Two steel side plates form the frame of a breaker's switching mechanism, and four identical cross-members tie them together. That makes 800,000 a year.

- The plates are 1.5 mm thick, with inner faces 28 mm apart and 3.1 mm holes. The cross-members alone must hold this distance.
- Two of them are pivots for levers 2 mm thick with 4.15 mm bores, held at mid-length by loose sleeves of 4.2 mm bore.
- The third stops a lever that arrives at speed. The fourth is struck by hardened link horns at every trip.
- Load: up to 360 N at mid-length, the full pull of both main springs.
- Outside each plate there is 2 mm of room. The handle's steel arms swing in it, 0.2 mm from the plates, and their edges pass 2.6 mm from the axis of the nearest cross-member.
- The joint must not loosen over the breaker's life.

Treated as a simply supported pin, 360 N at the middle of 28 mm gives 2,520 N mm. A 4 mm shank sees 400 MPa, which the core of hardened 16MnCr5 can carry. At 3 mm it would be 950 MPa. The 4 mm also suits the levers' bores.

The shank is case hardened against wear in the pivots and blows on the other two. The ends step down to 3 mm, and the shoulders set the plates 28 mm apart.

Each end passes through its plate and is riveted over to a head 4.25 mm across and 0.6 mm high, well inside the 2 mm of room. The heads reach into the plane of the handle's arms, which pass the nearest one with 0.5 mm to spare, so they must not spread wider. The quench hardens the tails too, so they are then annealed by induction, since a hardened tail would crack when upset. Cold heading from wire forms both steps without cutting, which suits 800,000 pieces a year.

CAD program (CadQuery, mm):

```python
"""Stay."""

import cadquery as cq

SHEET = 1.5
PIN = 3
AXLE = 4
FRAME_X = 14


def stepped(*steps):
    """A round piece from (diameter, from, to) steps along z."""
    piece = cq.Workplane("XY")
    for d, z0, z1 in steps:
        piece = piece.union(
            cq.Workplane("XY", origin=(0, 0, z0)).circle(d / 2).extrude(z1 - z0)
        )
    return piece


def tail(z, way, blank):
    """A rivet's end beyond z: plain as headed, upset once it is fitted."""
    d, length = (PIN, 1.2) if blank else (4.25, 0.6)
    return d, *sorted((z, z + way * length))


blank = False
shoulder = FRAME_X

out = shoulder + SHEET

result = stepped((AXLE, -shoulder, shoulder), (PIN, -out, out), tail(out, 1, blank), tail(-out, -1, blank))
```
